Each of three pivot pins in a picking robot is tightened by an M12 locknut at 20 N m. Something must carry the nut's force to the parts clamped on the pin.

With z = 0 at the outermost clamped face:
- the pin's ground seat, 14.98 mm in diameter, runs on to z = 3; then come a thread relief and 16 mm of M12 thread;
- at two pivots the clamped face is a sealed bearing's inner ring, sunk 4 mm below the surrounding fork face, behind a circlip whose lugs leave a 22 mm opening; at the third it is a flat aluminium plate;
- outer ring and seal must stay untouched, and a socket must reach the nut;
- the force must stay centred on the pin.

Wiped-down machine, 360 pieces a year.

A washer won't do: the pin's seat sticks out 3 mm, so the nut would run up against it before it clamped anything. I turn a short stepped collar from stainless 303.

Its first 4 mm are bored to 15.1 mm. That centres it on the seat and leaves 1 mm beyond the seat's end, so the nut always clamps the stack. The remaining 3 mm are bored to 12.5 mm and form the shoulder under the nut.

The outside is 20 mm, which passes the circlip's lugs and stays on the inner ring. The nut's pull of about 20 / (0.2 × 0.012) = 8.3 kN gives 75 MPa on the ring-shaped end face. A length of 7 mm brings the nut 3 mm clear of the fork's face, where a socket reaches it.

The model, in build123d:

```python
"""Nut collar. Centred on the end of the pin's seat, it bridges the thread relief and touches no outer ring or seal."""

from build123d import *

LEAD_IN = 0.5
SLEEVE_D, SLEEVE_BORE = 20, 15.1
NUT_COLLAR_L, NUT_COLLAR_SEAT, NUT_COLLAR_BORE = 7, 4, 12.5
DOWN = (Align.CENTER, Align.CENTER, Align.MAX)


def under(z):
    """A face that looks down; x is as in the piece, y is reversed."""
    return Plane((0, 0, z), x_dir=(1, 0, 0), z_dir=(0, 0, -1))


def hole(d, depth):
    Cylinder(d / 2, depth, align=DOWN, mode=Mode.SUBTRACT)


def lead_in(d, size=LEAD_IN):
    Cone(d / 2, d / 2 + size, size, align=DOWN, mode=Mode.SUBTRACT)


def seat(d, depth):
    hole(d, depth)
    lead_in(d)


def ring(outer, inner, start, end):
    revolve(half_section([(inner, start), (outer, start), (outer, end), (inner, end)]), Axis.Z)


def half_section(points):
    """The section of a turned piece, from its (diameter, z) corners."""
    with BuildSketch(Plane.XZ) as section:
        with BuildLine():
            Polyline([(d / 2, z) for d, z in points], close=True)
        make_face()
    return section.sketch


with BuildPart() as collar:
    ring(SLEEVE_D, NUT_COLLAR_BORE, 0, NUT_COLLAR_L)
    with Locations(under(0)):
        seat(SLEEVE_BORE, NUT_COLLAR_SEAT)

result = collar.part
```
